In a wall exhaust fan two damper doors turn on upright steel rods of 8 mm, and at the top and bottom of the barrel something must hold the rod ends sideways: two pieces a fan, 4,000 a year. Separate straps outside the barrel, over the rod ends, keep the rods from sliding out. The rods stand 17 mm either side of the fan's centre plane, and the moulded barrel has a raised flat seat there, 111.6 × 26.6 mm, with M8 screw holes 41 mm either side of that plane and loose 9 mm holes for the rods. Each rod end sees up to 40 N sideways from the air, and the lower piece also carries each door, about 3 kg, through a 14 mm spacer; the air is damp and holds ammonia.

The barrel's own rod holes are too loose to be a bearing seat, and moulded plastic would wear under a rod that rocks. A steel plate takes over the locating.

One plate for both rods fixes the distance between the doors in a single cut, which two separate plates would leave to the screws. It is 110 × 26 mm with 3 mm corners, so it covers the raised seat and stays inside its edges. The rod holes are 8.5 mm, for free entry of an 8 mm rod, and the screw holes 9 mm.

Galvanised sheet of 2 mm is plenty: 40 N on 8 × 2 mm is 2.5 MPa. The plate is laser cut and tumbled, which takes the burr off the face that the spacers lie on.

The part in FreeCAD (millimetres):

```python
"""Pivot plate."""

import FreeCAD as App
import Part
from FreeCAD import Vector

M8_HOLE = 9
PIVOT_BOLTS = (-41, 41)
SHEET = 2
HINGE_X = 17
ROD_HOLE = 8.5
PLATE_L = 110
PLATE_W = 26


def make_rod_stop():
    """The plate before its rod holes are cut: z = 0 lies on the barrel's seat, y = 0 on the fan's centre plane."""
    strap = Part.makeBox(PLATE_W, PLATE_L, SHEET, Vector(-PLATE_W / 2, -PLATE_L / 2, -SHEET))
    corners = [e for e in strap.Edges if abs(e.tangentAt(e.FirstParameter).z) > 0.99]
    strap = strap.makeFillet(3, corners)
    bolts = [Part.makeCylinder(M8_HOLE / 2, SHEET, Vector(0, y, -SHEET)) for y in PIVOT_BOLTS]
    return strap.cut(bolts)


blank = make_rod_stop()
holes = [
    Part.makeCylinder(ROD_HOLE / 2, SHEET, Vector(0, s * HINGE_X, -SHEET))
    for s in (-1, 1)
]

result = blank.cut(holes)
Part.show(result)
```
